Eight short legs a year carry the bases of floor-standing laboratory rigs. Each leg stands between a base beam, whose underside is 90 mm above the floor, and a levelling foot whose top face is at 35 mm. The beam is 45 mm wide, and an M12 screw comes down out of it on the leg's axis, reaching 24 mm below the beam. The foot's M12 stud rises 20 mm on the same axis. When the rig is pushed toward a corner, one leg may carry 900 N. The floor is mopped with disinfectant.

Both neighbours bring an M12 thread on the same axis, so a piece with a bore through its middle does the whole job. Square 45 mm profile in 6063-T6 has one already: its 10.2 mm core only needs tapping. It also matches the beam's width, so the beam rests on the full section, and 900 N is no load for it in compression.

The length is 90 - 35 = 55 mm. Each end is tapped 27 mm deep, which takes the 24 mm screw and the 20 mm stud and leaves 11 mm between their tips. Sawing and two tapped ends are all the work; a turned or welded leg would add steps and gain nothing. The slots in the sides come with the profile and stay unused.

CAD program (CadQuery, mm):

```python
"""Leg; z = 0 is its lower end, on the levelling foot, 35 above the floor."""

import cadquery as cq

CELL, SLOT, LIP, SLOT_DEEP, CORE = 45, 10, 6, 13, 10.2
LEG_L = 55


def t_slot(length, width=SLOT, lip=LIP, deep=SLOT_DEEP):
    """A slot that opens at y = 0 and reaches toward -y."""
    side = [(width / 2, 1), (width / 2, -lip), (width, -lip), (width, 3 - deep), (width - 3, -deep)]
    return cq.Workplane("XY").polyline(side + [(-x, y) for x, y in side[::-1]]).close().extrude(length)


def profile(length):
    """45 x 45."""
    body = (
        cq.Workplane("XY")
        .rect(CELL, CELL)
        .extrude(length)
        .edges("|Z")
        .fillet(3)
    )
    slot = t_slot(length).translate((0, CELL / 2, 0))
    for a in (0, 90, 180, 270):
        body = body.cut(slot.rotate((0, 0, 0), (0, 0, 1), a))
    core = cq.Workplane("XY").circle(CORE / 2).extrude(length)
    cavities = (
        cq.Workplane("XY")
        .rarray(CELL - 12.5, CELL - 12.5, 2, 2)
        .rect(8.5, 8.5)
        .extrude(length)
        .edges("|Z")
        .fillet(1)
    )
    return body.cut(core).cut(cavities)


def tap_ends(body, length, m=12, depth=27):
    """Threads in the profile's own core bores."""
    thread = cq.Workplane("XY").circle(m / 2).extrude(depth)
    return body.cut(thread).cut(thread.translate((0, 0, length - depth)))


result = tap_ends(profile(LEG_L), LEG_L)
```
